This piece joins the two side arms of a camera yoke and fixes them to the roll motor. Datum: the point where the roll and tilt axes cross; x sideways, y aft along the roll axis, z up.

The motor's face is at y 18.5. Its D-shaped hub, 5 mm across with a flat at 1.9 mm, reaches forward to y 15.5 and has an M1.6 thread in its end. The side arms are hollow and open inward; the bridge enters them. Inside they reach x ±16.6 and, at their mouths at x ±11.6, z ±6.1, where their rear walls' front faces are at y 18.5. From there these walls close in by 1° toward the outer ends; the corners between them have 0.7 mm radii, and those round the closed outer ends 0.5 mm. A 1.4 mm screw comes through each at x ±13.7, z −2.

Leads up to 2 mm thick pass aft at x ±13.7, z 3.4 with their plugs already on. The tilting camera sweeps back to y 12. The roll motor gives 5 mN m; an 8 g landing puts about 1 N on the yoke. 100,000 a year.

The bridge must be light and stiff in a space 5 mm deep, so I mould it in PC-ABS as a shallow tray, open at the back, with 1.1 mm walls. It measures 32.9 x 11.9 mm, which leaves 0.15 mm at each end, and above and below 0.15 mm at the arms' mouths and 0.08 mm at their outer ends. It starts at y 13.2, clear of the camera's sweep. The rear edges have a 0.5 mm chamfer for the radii inside the arms, and the rear face slopes forward by 1° from x ±11.6 outward, as the arms' walls do. That leaves about 0.03 mm at the radii and 0.04 mm at the rear walls. With a 0.3 mm chamfer and a flat rear face, the edges would bite into the radii by up to 0.08 mm, and the face into the rear walls by up to 0.04 mm.

A 7.2 mm boss in the middle holds the motor's hub. Its D-shaped socket carries the torque, so the screw, set in a well from the front with its head 0.1 mm proud, only clamps through 1.1 mm of plastic.

Two smaller bosses, tied into the end walls, take the side arms' screws from behind. The lead ways are slots, 2.5 mm wide at the front and 3.1 mm at the back, open to the top edge, because a closed hole wouldn't pass the plugs. The tool pulls along the roll axis and needs no slides.

The model, in CadQuery:

```python
"""Yoke bridge."""

import math
import cadquery as cq

WALL = 1.1
DRAFT = 1.0
PIN_DRAFT = 0.6
SHUT_OFF = 3
SMALL = dict(pilot=1.1, boss=3.2)  # thread-forming screws of the side arms
M16 = dict(clear=1.8, well=3.5)  # ISO 7045 M1.6, put in with thread lock
CHEEK_X = 11.6
CHEEK_W = 6.1
CHEEK_HALF = 7.2
CHEEK_L = 19.6
BRIDGE_Y, BRIDGE_SCREW, CABLE_WAY, CABLE_SLOT = 13.2, (13.7, -2), (13.7, 3.4), 2.4
BRIDGE_EDGE = 0.5  # clears the radii inside the cheeks, which are the side arms
PANCAKE_HUB = (5, 3)
PANCAKE_FLAT = 1.9


def slope(degrees):
    return math.tan(math.radians(degrees))


def oblong(length, width, radius, inset=0.0, corners=None):
    """A rectangle with rounded corners, moved inward by inset."""
    return (
        cq.Sketch()
        .rect(length - 2 * inset, width - 2 * inset)
        .vertices(corners)
        .fillet(max(radius - inset, 0.2))
    )


def pad(length, width, radius, y0, y1, x=0, z=0, inset=0.0, draft=DRAFT, corners=None):
    """An oblong block from y0 to y1, narrowing by the draft on the way."""
    start = oblong(length, width, radius, inset, corners)
    end = oblong(length, width, radius, inset + abs(y1 - y0) * slope(draft), corners)
    return (
        cq.Workplane("XZ", origin=(x, y0, z))
        .placeSketch(start, end.moved(cq.Location(cq.Vector(0, 0, y0 - y1))))
        .loft(ruled=True)
    )


def holes(spots, d, y0, y1):
    """Round holes between y0 and y1."""
    return cq.Workplane("XZ", origin=(0, y0, 0)).pushPoints(spots).circle(d / 2).extrude(y0 - y1)


CENTRE = [(0, 0)]


def hub_section(play=0.0):
    """The D of a gimbal motor's output hub; the flat looks along +x of the sketch."""
    return (
        cq.Sketch()
        .circle(PANCAKE_HUB[0] / 2 + play)
        .push([(PANCAKE_FLAT + play + 2, 0)])
        .rect(4, 8, mode="s")
        .reset()
    )


BRIDGE = (2 * (CHEEK_X + CHEEK_W - WALL) - 0.3, 2 * (CHEEK_HALF - WALL) - 0.3, 0.6)


def make_yoke_bridge():
    back = CHEEK_L - WALL - 0.04
    hub_end = CHEEK_L - WALL - PANCAKE_HUB[1]
    screws = [(s * BRIDGE_SCREW[0], BRIDGE_SCREW[1]) for s in (1, -1)]

    part = pad(*BRIDGE, back, BRIDGE_Y).faces(">Y").edges().chamfer(BRIDGE_EDGE)
    part = part.cut(pad(*BRIDGE, back, BRIDGE_Y + WALL, inset=WALL))

    foot = BRIDGE_Y + 0.5
    height = back - foot
    post = cq.Solid.makeCone(
        7.2 / 2 + height * slope(PIN_DRAFT), 7.2 / 2, height, cq.Vector(0, foot, 0), cq.Vector(0, 1, 0)
    )
    part = part.union(cq.Workplane(obj=post))

    # screw towers, tied into the side walls
    d = SMALL["boss"] + 0.1
    inner, outer = BRIDGE_SCREW[0] - d / 2, BRIDGE[0] / 2 - 0.5
    tower = pad(
        outer - inner, d, d / 2 - 0.3, foot, back,
        x=(inner + outer) / 2, z=BRIDGE_SCREW[1], draft=PIN_DRAFT, corners="<X",
    )
    part = part.union(tower).union(tower.mirror("YZ"))

    # from the cheeks' mouths outward, the rear face slopes forward as their rear walls do
    near, far = CHEEK_X - 1, CHEEK_X + CHEEK_W
    rear = (
        cq.Workplane("XY")
        .polyline([
            (near, CHEEK_L),
            *((x, back - (x - CHEEK_X) * slope(DRAFT)) for x in (near, far)),
            (far, CHEEK_L),
        ])
        .close()
        .extrude(CHEEK_HALF, both=True)
    )
    part = part.cut(rear).cut(rear.mirror("YZ"))

    part = part.cut(holes(screws, SMALL["pilot"], BRIDGE_Y + 0.9, back))

    # Open to the top edge, so that the leads are laid in with their plugs on.
    for s in (1, -1):
        part = part.cut(
            pad(
                CABLE_SLOT, 8, 1, BRIDGE_Y - 1, CHEEK_L,
                x=s * CABLE_WAY[0], z=CABLE_WAY[1] + 4 - CABLE_SLOT / 2, draft=-SHUT_OFF,
            )
        )

    part = part.cut(cq.Workplane("XZ", origin=(0, hub_end, 0)).placeSketch(hub_section(0.02)).extrude(-4))
    part = part.cut(holes(CENTRE, M16["well"], BRIDGE_Y, hub_end - WALL))
    return part.cut(holes(CENTRE, M16["clear"], BRIDGE_Y, back))


result = make_yoke_bridge()
```
